- The shell of a robot's right battery box: front, bottom and back. Flat 1.5 mm side walls close it to 140 mm overall width.
- Datum: the foot of the front wall, at mid-width; x rearward, y to the right, z up.
- Two batteries, each 151 x 65 x 94 mm and 2.15 kg, stand side by side at the front on foam.
- Two frame angles below take M6 screws at x = 13 and 179, y = −28, 0 and 28.
- A 2 kg box sits on top at z = 178, with M4 screws at x = 12 and 260, y = ±56.
- Two fuse holders behind the batteries: M4 at x = 208 and 238, y = ±31.
- Front: a 20 mm switch at y = 44, z = 138, with screws 17 mm above and below; a 20 mm cable grommet at y = −44, z = 138.
- Back: a 16.5 x 8.5 mm socket at y = 40, z = 140, with screws 17 mm to each side.
- One a year.

I fold one strip of 1.5 mm 5052 into front, floor, shelf and back, with a 20 mm lip at each end for the box above. Only the flat side walls then need welding. This alloy bends to a 1.5 mm inside radius and welds well.

The strip is 137 mm wide, which takes two batteries with about 7 mm between them. The floor is 192 mm long; foam fills what the batteries leave. Behind them the floor steps up to a shelf at 88 mm, which carries the fuses.

The front lip would cover the floor screws at x = 13. It is cut back over 76 mm, so a driver reaches them from above.

Lips and shelf have 5.4 mm holes for M4 clinch nuts, since 1.5 mm sheet is too thin to tap. Switch, grommet and socket have their openings in the end walls.

CAD program (CadQuery, mm):

```python
"""Right tub."""

import cadquery as cq

TUBE_D = 22
POST_X = (190, 412)
BEARER_GAUGE = 17
SHEET_T, LIP, LIP_NUT, CLINCH_D, GROMMET_D = 1.5, 20, 12, 5.4, 20
SIDE_X = 205
SIDE_L = 272
SIDE_DEEP = 192
SIDE_H = 178
SIDE_STEP = 88
SIDE_W = 140
SIDE_NUT_Y = 56
SIDE_BOLT_Y = 28
SWITCH_AT = (44, 138)
SWITCH_SCREW = 17
FUSE_X = (208, 238)
CHARGER_AT = (40, 140)
SUPPLY_SOCKET = (16.5, 8.5)
EAR_HOLE = 6
FUSE = (50, 24, 30)

BEARER_X = (POST_X[0] + TUBE_D / 2 + BEARER_GAUGE, POST_X[1] - TUBE_D / 2 - BEARER_GAUGE)
SIDE_NUTS = [(x, y) for x in (LIP_NUT, SIDE_L - LIP_NUT) for y in (-SIDE_NUT_Y, SIDE_NUT_Y)]
SIDE_BOLTS = [(x - SIDE_X, y) for x in BEARER_X for y in (-SIDE_BOLT_Y, 0, SIDE_BOLT_Y)]
FUSE_EARS = [(x, s * (FUSE[0] / 2 + EAR_HOLE)) for x in FUSE_X for s in (-1, 1)]


def drill(plane, d, places):
    """Cutters for holes through the sheet, from the plane along its normal."""
    return cq.Workplane(plane).pushPoints(places).circle(d / 2).extrude(SHEET_T)


SIDE_PATH = [(0, SIDE_H), (0, 0), (SIDE_DEEP, 0), (SIDE_DEEP, SIDE_STEP), (SIDE_L, SIDE_STEP), (SIDE_L, SIDE_H)]

# The bent sheet: inside radius SHEET_T at every bend
tub = (
    cq.Workplane("XZ")
    .polyline(SIDE_PATH)
    .close()
    .extrude(SIDE_W / 2 - SHEET_T, both=True)
    .edges("|Y and (<X or >X or <Z)")
    .fillet(2 * SHEET_T)
    .edges(cq.selectors.NearestToPointSelector((SIDE_DEEP, 0, SIDE_STEP)))
    .fillet(SHEET_T)
    .faces("|Y")
    .shell(-SHEET_T)
)

# The open top between the lips
tub = tub.cut(
    cq.Workplane("XY", origin=(SIDE_L / 2, 0, SIDE_H))
    .rect(SIDE_L - 2 * LIP, SIDE_W)
    .extrude(-2 * SHEET_T)
)
tub = tub.cut(
    cq.Workplane("XY", origin=(LIP, 0, SIDE_H))
    .rect(25, 2 * SIDE_BOLT_Y + 20)
    .extrude(-SHEET_T)
    .edges("|Z")
    .fillet(4)  # way for the screws below
)

# Lips, step and floor
lips = cq.Plane.named("XY", (0, 0, SIDE_H - SHEET_T))
step = cq.Plane.named("XY", (0, 0, SIDE_STEP))
floor = cq.Plane.named("XY")
tub = (
    tub.cut(drill(lips, CLINCH_D, SIDE_NUTS))
    .cut(drill(step, CLINCH_D, FUSE_EARS))
    .cut(drill(floor, 6.6, SIDE_BOLTS))
)

# Switch and grommet
y, z = SWITCH_AT
wall = cq.Plane.named("YZ")
tub = (
    tub.cut(drill(wall, 20, [(y, z)]))
    .cut(drill(wall, 4.5, [(y, z + s * SWITCH_SCREW) for s in (-1, 1)]))
    .cut(drill(wall, GROMMET_D, [(-y, z)]))
)

# Supply socket of the charger
end = cq.Plane.named("YZ", (SIDE_L - SHEET_T, 0, 0))
tub = tub.cut(
    cq.Workplane("XY")
    .box(2 * SHEET_T, SUPPLY_SOCKET[0] + 0.5, SUPPLY_SOCKET[1] + 0.5)
    .translate((SIDE_L, *CHARGER_AT))
).cut(drill(end, 4.5, [(CHARGER_AT[0] + s * SWITCH_SCREW, CHARGER_AT[1]) for s in (-1, 1)]))

result = tub
```
